Please design the half of a toy robot's left upper arm that faces the body. Sizes start where the shoulder's lift axis crosses the arm's split plane: x outward, y back, z up. This half lies at negative x.

- Shoulder: a pin of up to 5.1 mm along y through the datum, with room for the arm from y -5 to 5. The arm leaves through a slot 10.7 mm wide, whose ends stop its lift.
- Outer half: spigots of 4.1 mm with pilot holes. One is at y 0, z -19.2 and ends at x -0.8; the other is at the elbow, y -2.5, z -30, and ends at x -5.8. Screws are 2.2 x 6.5 mm with heads 4.2 mm wide and 1.8 mm high, and mustn't stand out.
- Forearm: a tongue from x -5 to 5 turns on the elbow pin and reaches 6.3 mm above the pin's axis; a rubber ring pushes it toward this half.

The arm is pulled lengthwise with 70 N. We build 100,000 a year.

The screw heads go on this side, where the body hides them, so this half is mostly about sinking them. It is injection moulded in ABS with 1.5 mm walls and is about 11 mm deep.

Each screw has a 4.8 mm well. A socket takes the outer half's spigot and locates the two shells; it is 0.8 mm deep at the elbow and 0.7 mm at the other screw, where the rim stands 0.1 mm back from the split. 1.5 mm of floor then carries the head. That leaves 5 mm of the 6.5 mm screw to bite.

At the elbow an 8.2 mm boss starts at x -5, while the fork's side lies at -5.2. The tongue therefore rubs on the boss alone. The head there ends at x -9.1, about 2 mm under the skin.

The top is half of a 13 mm hub with half of a 5.2 mm eye. A solid hub would be 3.9 mm thick round the eye and 4.8 mm below it, about three times the walls, so it would sink and slow the moulding. It is therefore cored from both sides. The neck's hollow runs up to z -4.1, and its outside and keel go up with it, or only 0.7 mm of wall would be left there. A pocket from outside, above z -2.5, leaves 1.5 mm round the eye and at both faces. Two corners beside the hollow stay about 2.7 mm thick and may sink a little, but the shoulder hides them.

The neck is half a 10 mm tube with a 1.5 mm keel, about 25 mm² in all. The pull runs along the split, 2.6 mm from the middle of this section, so it bends the neck too. If this half carried the whole 70 N, that would make 2.8 MPa of tension and 10 MPa of bending, about 13 MPa at the rim. Beside the eye the cored hub has 22 mm², whose middle lies 4 mm from the split. There the same pull would make 3 MPa of tension and, as the section is curved, 23 MPa of bending, about 26 MPa at the eye; ABS yields at about 40 MPa.

The part in CadQuery (millimetres):

```python
"""Upper arm inner left."""

import math
import cadquery as cq

THIN = 1.5
DRAFT, RIB_DRAFT = 1.0, 0.7
SHUT_OFF = 3.5  # the sides of a notch in a rim lean so much, because the mould's halves shut on each other there
SEAM = 0.1  # each rim stands back from the split, so that the bosses seat first
SPIGOT, SEAT = 0.8, 1.5  # a boss enters its well's socket; the floor under a screw head
SMALL = dict(d=2.2, boss=4.4, well=4.8, tube=7.0)  # TAPPING 2.2x6.5


def tan(a):
    return math.tan(math.radians(a))


def oblong(u0, u1, v0, v1):
    return [(u0, v0), (u1, v0), (u1, v1), (u0, v1)]


def outline(corners, w, inset=0.0):
    """A closed wire through square corners (y, z, radius), anticlockwise, moved in by inset, at x = w."""
    p = [cq.Vector(w, c[0], c[1]) for c in corners]
    runs = []
    for a, b, c, corner in zip(p[-1:] + p, p, p[1:] + p[:1], corners):
        d1, d2 = (b - a).normalized(), (c - b).normalized()
        inward = (d2 - d1) * d1.cross(d2).x
        tip = b + inward * inset
        if len(corner) > 2:
            r = corner[2] - inset
            runs.append([tip - d1 * r, tip + inward * (r * (1 - math.sqrt(0.5))), tip + d2 * r])
        else:
            runs.append([tip])
    edges = []
    for run, after in zip(runs, runs[1:] + runs[:1]):
        if len(run) > 1:
            edges.append(cq.Edge.makeThreePointArc(*run))
        edges.append(cq.Edge.makeLine(run[-1], after[0]))
    return cq.Wire.assembleEdges(edges)


def pad(corners, w0, w1, inset=0.0, draft=DRAFT):
    """An extrusion that has its outline at w0 and narrows toward w1."""
    ends = [outline(corners, w0, inset), outline(corners, w1, inset + abs(w1 - w0) * tan(draft))]
    return cq.Workplane(obj=cq.Solid.makeLoft(ends, True))


def rib(corners, tip, root):
    """An extrusion that has its outline at its tip and widens toward its root."""
    return pad(corners, tip, root, draft=-RIB_DRAFT)


def trim(corners, inset=0.0, height=40, draft=DRAFT):
    """The drafted prism that gives a half shell its edge; it has its outline at the split."""
    return pad(corners, 3, -height, inset - 3 * tan(draft), draft)


def notch(corners, height):
    """A notch in a rim whose sides lean for the shut-off; at its top it is as wide as a plainly drafted one."""
    return trim(corners, -height * (tan(SHUT_OFF) - tan(DRAFT)), height, SHUT_OFF)


def turned(profile, origin=(0, 0, 0), axis=(0, 0, 1), seam=(1, 0, 0)):
    """A profile (radius, height) revolved about an axis."""
    plane = cq.Plane(origin=origin, xDir=seam, normal=cq.Vector(seam).cross(cq.Vector(axis)))
    return cq.Workplane(plane).polyline(profile).close().revolve(360, (0, 0, 0), (0, 1, 0))


def post(at, d, tip, root):
    """A round boss of diameter d at its tip that widens toward its root; depths run from the split toward -x."""
    wide = d / 2 + (root - tip) * tan(RIB_DRAFT)
    return turned([(0, tip), (d / 2, tip), (wide, root), (0, root)], (0, *at), (-1, 0, 0), (0, 1, 0))


def bore(d):
    """A cylinder along the lift axis."""
    return cq.Workplane("XZ", origin=(0, 7, 0)).circle(d / 2).extrude(14)


def flowing(rows, count):
    """Rows at even steps, on curves that pass through the given ones and never overshoot them."""
    steps = [math.hypot(b[0] - a[0], max(abs(q - p) for p, q in zip(a[1:4], b[1:4]))) for a, b in zip(rows, rows[1:])]
    rates = [[(q - p) / h for p, q in zip(a, b)] for a, b, h in zip(rows, rows[1:], steps)]
    slopes = [rates[0], *([2 * p * q / (p + q) if p * q > 0 else 0 for p, q in zip(a, b)] for a, b in zip(rates, rates[1:])), rates[-1]]
    run, out = [sum(steps[:k]) for k in range(len(steps) + 1)], []
    for i in range(count):
        s = run[-1] * i / (count - 1)
        k = min(sum(r <= s for r in run), len(steps)) - 1
        t, h = (s - run[k]) / steps[k], steps[k]
        out.append([(1 + 2 * t) * (1 - t) ** 2 * a + t * (1 - t) ** 2 * h * p + t * t * (3 - 2 * t) * b + t * t * (t - 1) * h * q
                    for a, b, p, q in zip(rows[k], rows[k + 1], slopes[k], slopes[k + 1])])
    return out


def shrunk(rows, inset):
    """The rows of the surface that lies inset inside the given one."""
    fine, out = flowing(rows, 240), []
    first, last = fine[0][0], fine[-1][0]
    for row in fine[::3] + fine[-1:]:
        v = row[0] + 0.97 * inset * (first + last - 2 * row[0]) / (last - first)
        near = [(r, math.sqrt(inset ** 2 - (r[0] - v) ** 2)) for r in fine if abs(r[0] - v) < inset] or [(row, inset)]
        u0, u1, high = -min(-r[1] - k for r, k in near), min(r[2] - k for r, k in near), min(r[3] - k for r, k in near)
        if u1 - u0 > 1.6 and high > 0.8:
            out.append([v, u0, u1, high, row[4]])
    return out


def gable(v, u0, u1, high, bevel, base, slope):
    """Half a section with flat sides and a bevel along each edge."""
    lean, eaves = slope * high, high - 0.65 * bevel
    points = [(base, u1, v), (-eaves, u1 - lean, v), (-high, u1 - bevel, v), (-high, u0 + bevel, v), (-eaves, u0 + lean, v), (base, u0, v)]
    return cq.Wire.makePolygon([cq.Vector(*p) for p in points], close=True)


def hull(rows, inset=0.0, count=22):
    """A smooth half body through rows (z, y0, y1, height, bevel)."""
    rows = [(*r[:4], r[4] - 0.55 * inset) for r in rows]
    rows = flowing(shrunk(rows, inset) if inset else rows, count)
    near = [(rows[max(k - 1, 0)], rows[min(k + 1, count - 1)]) for k in range(count)]
    steep = [min(math.hypot(1, max(abs(b[1] - a[1]), abs(b[2] - a[2])) / (b[0] - a[0])), 4) for a, b in near]
    sections = [gable(*row, 1 + 0.2 * inset, tan(1.5) * k) for row, k in zip(rows, steep)]
    return cq.Workplane(obj=cq.Solid.makeLoft(sections))


def well(at, screw, level=0.0):
    """A screw well with its clearance hole and the socket that locates the boss."""
    floor, free, socket = level + SPIGOT, screw["d"] / 2 + 0.15, screw["boss"] / 2
    profile = [(0, level - 1), (socket + 0.1, level - 1), (socket - 0.05, floor), (free, floor), (free, floor + SEAT),
               (screw["well"] / 2, floor + SEAT), (screw["well"] / 2 + 40 * tan(RIB_DRAFT), 42), (0, 42)]
    return turned(profile, (0, *at), (-1, 0, 0), (0, 0, 1))


ELBOW = (-2.5, -30)
PIVOT = 5
ARM_HUB_D, ARM_NECK_D = 13, 10
UPPER_ARM_ROWS = [(-40, -10, 9, 10.8, 3), (-24, -10, 10, 11.2, 3), (-19.3, -11.2, 10, 11.2, 3), (-17.3, -9.2, 8.6, 9.2, 3.4), (-14.3, -5.9, 5.9, 5.9, 3), (-12, -5.6, 5.6, 5.6, 2.8)]
UPPER_ARM_EDGE = [(-13, -14.2), (-13, -23.2), (-9.2, -23.2), (-9.2, -36.8, 6.7), (13, -36.8), (13, -14.2)]
FORK_Z, FORK_X, TONGUE_X, UPPER_ARM_SCREW = -23.6, 5.2, 5, (0, -19.2)
HUB_FACE = ARM_NECK_D / 2
EYE_RIM = PIVOT / 2 + 0.1 + THIN  # the hub is cored down to this radius round its eye


def upper_arm_form(inset):
    top = -EYE_RIM - 0.07 * inset
    neck = turned([(0, -18), (ARM_NECK_D / 2 - inset, -18), (ARM_NECK_D / 2 - inset, top), (0, top + 0.1)])
    return hull(UPPER_ARM_ROWS, inset).intersect(trim(UPPER_ARM_EDGE, inset)).union(neck)


def hub_pocket():
    """Cores the hub from outside; it leaves a wall round the eye, at both faces and over the neck's hollow."""
    half = HUB_FACE - THIN - 0.2  # the draft takes the rest
    return rib(oblong(-half, half, -PIVOT / 2, 9), 1, -8).cut(bore(2 * EYE_RIM))


def upper_arm_half():
    r = ARM_HUB_D / 2
    hub = turned([(0, -HUB_FACE - 0.02), (r, -HUB_FACE + 0.1), (r, HUB_FACE - 0.1), (0, HUB_FACE + 0.02)], axis=(0, 1, 0))
    web = rib(oblong(-12, 12, FORK_Z - 0.3, FORK_Z + 1.2), 5, -12)
    keel = rib(oblong(-0.7, 0.7, UPPER_ARM_SCREW[1], -3), 5, -12)  # stiffens the neck against the lift stops
    tube = post(UPPER_ARM_SCREW, SMALL["tube"], -5, 40)
    room = upper_arm_form(THIN).cut(web).cut(keel).cut(tube)
    beyond = cq.Workplane("YZ", origin=(-SEAM, 0, 0)).rect(300, 300).extrude(20 + SEAM)
    return (
        upper_arm_form(0)
        .union(hub)
        .cut(beyond)
        .cut(room)
        .cut(notch(oblong(-14, 14, -42, FORK_Z), FORK_X))
        .cut(bore(PIVOT + 0.2))
        .cut(hub_pocket())
    )


def make_upper_arm_inner_left():
    return (
        upper_arm_half()
        .union(post(ELBOW, 8.2, TONGUE_X, 10.1))
        .cut(well(UPPER_ARM_SCREW, SMALL))
        .cut(well(ELBOW, SMALL, TONGUE_X))
    )


result = make_upper_arm_inner_left()
```
